This part joins the drive axle of a bed towing robot to its swivel pin, and lets the axle rock sideways by at least 3.5° each way. Datum: where the swivel axis crosses the axle; x forward, z up, mm.

- Swivel pin: flange Ø58, its underside at z = 51.5, with a Ø24 pilot 3 long below it and four M6 threads on a 44 circle, at 45°. Leads run down its Ø19 bore into the axle housing.
- Axle housing: faces at x = ±41, top at z = 41.5, ±30 wide in y. A Ø10 pin stands out 10 from each face at z = 0; both are pressed in last, from outside, through the yoke's bushes. The pins run in bushes of Ø12 outside, with 1 mm flanges.
- Rubber seals, Ø23.8, are pressed into the housing from front and rear at z = 25.5, after assembly; leads leave there.
- Cable clips: M4 screws at (±31, ±21).

Loads: 700 N down, 512 N fore or aft; at a 10 mm sill taken at full speed, 1160 N down together with 750 N fore or aft. Indoors. 100 a year.

The yoke is a bridge: an 8 mm web under the pin's flange and an 8 mm cheek at each end of the housing. It is milled from 6061 aluminium. Both bush bores are reamed in line in a jig, as the axle would bind otherwise. The bushes go in from inside the cheeks, so both bores' inner edges have a chamfer of 1.2 mm × 45°. It clears the radius under the flanges; on a sharp edge they couldn't seat and would use up the axle's 0.2 mm of play.

The cheeks stand 84.2 mm apart: housing, two bush flanges and 0.2 mm of play. The web's underside is 2 mm above the housing. With a width of 52 mm, its edges meet the housing at about 4.2°, so the yoke is its own stop. The four M6 screws are countersunk from below to stay out of that gap.

Each cheek has a 24 mm window, through which the seal passes. That leaves a section of 28 × 8 mm. If one cheek takes the whole push of the sill, 750 N × 25.5 mm over 299 mm³ gives 64 MPa. The weak section is in the web, between the pin's flange and the cheek, where two clip threads leave 44 × 8 mm. There 750 N × 47.5 mm plus 580 N × 15.1 mm over 469 mm³ gives 95 MPa, well below the alloy's 240 MPa yield.

CAD program (FreeCAD, mm):

```python
"""Yoke. Straddles the axle housing fore and aft; the housing's top meets its web at the ends of the swing.
Here z is measured from the floor: the brief's datum lies at z = 62.5."""

import math
import FreeCAD as App
import Part
from FreeCAD import Vector

SIDES = (1, -1)
UP = (0, 0, 1)
DOWN = (0, 0, -1)
AFT = (-1, 0, 0)
WHEEL_D = 125
AXLE_Z = WHEEL_D / 2
AXLE_R = 41
LEAD_R = 25.5
LEAD_Z = AXLE_Z + LEAD_R
YOKE_Z, YOKE_HALF, YOKE_WALL, YOKE_DROP = (106, 114), 26, 8, 14
ROCKER_BUSH_D = 12
BUSH_CHAMFER = 1.2  # on the bores' inner edges, for the radius under the bushes' flanges
THRUST_T = 1
YOKE_X = AXLE_R + 0.1 + THRUST_T
WINDOW_D = 22
HOLDER_AT = (31, 21)
KING_PILOT = 24
KING_PCD = 44
CLEARANCE = {3: 3.4, 4: 4.5, 5: 5.5, 6: 6.6, 8: 9, 10: 11}
LEAD_IN = 0.4


def plain(at, way, d, depth, sink=0):
    """A hole from a face. sink: its mouth's diameter."""
    return at, way, d, depth, sink


def clear(at, way, m, depth, sunk=False):
    return plain(at, way, CLEARANCE[m], depth, sink=round(2.24 * m, 2) if sunk else 0)


def tapped(at, way, m, thread):
    return plain(at, way, m, thread)


def fit(at, way, d, depth):
    return plain(at, way, d, depth, sink=d + 2 * LEAD_IN)


def drill(shape, holes):
    for at, way, d, depth, sink in holes:
        at, way = Vector(*at), Vector(*way)
        if depth:
            shape = shape.cut(Part.makeCylinder(d / 2, depth, at, way))
        if sink:
            shape = shape.cut(Part.makeCone(sink / 2, d / 2, (sink - d) / 2, at, way))
    return shape


def circle_of(count, pcd, start=0):
    angles = [math.radians(start + k * 360 / count) for k in range(count)]
    return [(pcd / 2 * math.cos(a), pcd / 2 * math.sin(a)) for a in angles]


def rounded_corner(before, corner, after, r):
    """Start, middle and end of the arc that rounds a corner."""
    a, b = (before - corner).normalize(), (after - corner).normalize()
    half = math.acos(a.dot(b)) / 2
    middle = corner + (a + b).normalize() * (r * (1 / math.sin(half) - 1))
    return corner + a * (r / math.tan(half)), middle, corner + b * (r / math.tan(half))


def outline(corners, y):
    """A face through corners (x, z, radius), square to Y."""
    points = [Vector(x, y, z) for x, z, r in corners]
    arcs, edges = [], []
    for k, c in enumerate(corners):
        arcs.append(rounded_corner(points[k - 1], points[k], points[(k + 1) % len(points)], c[2]))
    for arc, following in zip(arcs, arcs[1:] + arcs[:1]):
        edges.append(Part.Arc(*arc).toShape())
        edges.append(Part.LineSegment(arc[-1], following[0]).toShape())
    return Part.Face(Part.Wire(edges))


KING_SCREWS = circle_of(4, KING_PCD, 45)
YOKE_OUT = YOKE_X + YOKE_WALL
YOKE_WEB, HOLDER_SCREWS = YOKE_Z[1] - YOKE_Z[0], [(k * HOLDER_AT[0], s * HOLDER_AT[1]) for s in SIDES for k in SIDES]
YOKE_HOLES = [fit((0, 0, YOKE_Z[1]), DOWN, KING_PILOT, YOKE_WEB), fit((YOKE_OUT, 0, AXLE_Z), AFT, ROCKER_BUSH_D, 2 * YOKE_OUT),
              *(plain((s * YOKE_X, 0, AXLE_Z), (s, 0, 0), ROCKER_BUSH_D, 0, sink=ROCKER_BUSH_D + 2 * BUSH_CHAMFER) for s in SIDES),  # chamfers only
              *(clear((*p, YOKE_Z[0]), UP, 6, YOKE_WEB, sunk=True) for p in KING_SCREWS), *(tapped((*p, YOKE_Z[1]), DOWN, 4, YOKE_WEB) for p in HOLDER_SCREWS),
              *(plain((s * YOKE_OUT, 0, LEAD_Z), (-s, 0, 0), WINDOW_D + 2, YOKE_WALL + 0.5, sink=WINDOW_D + 3) for s in SIDES)]

low = AXLE_Z - YOKE_DROP
half = [(YOKE_OUT, YOKE_Z[1], 10), (YOKE_OUT, low, 4), (YOKE_X, low, 1), (YOKE_X, YOKE_Z[0], 6.2)]
profile = outline(half + [(-x, z, r) for x, z, r in reversed(half)], -YOKE_HALF)
part = profile.extrude(Vector(0, 2 * YOKE_HALF, 0))

result = drill(part, YOKE_HOLES)
Part.show(result)
```
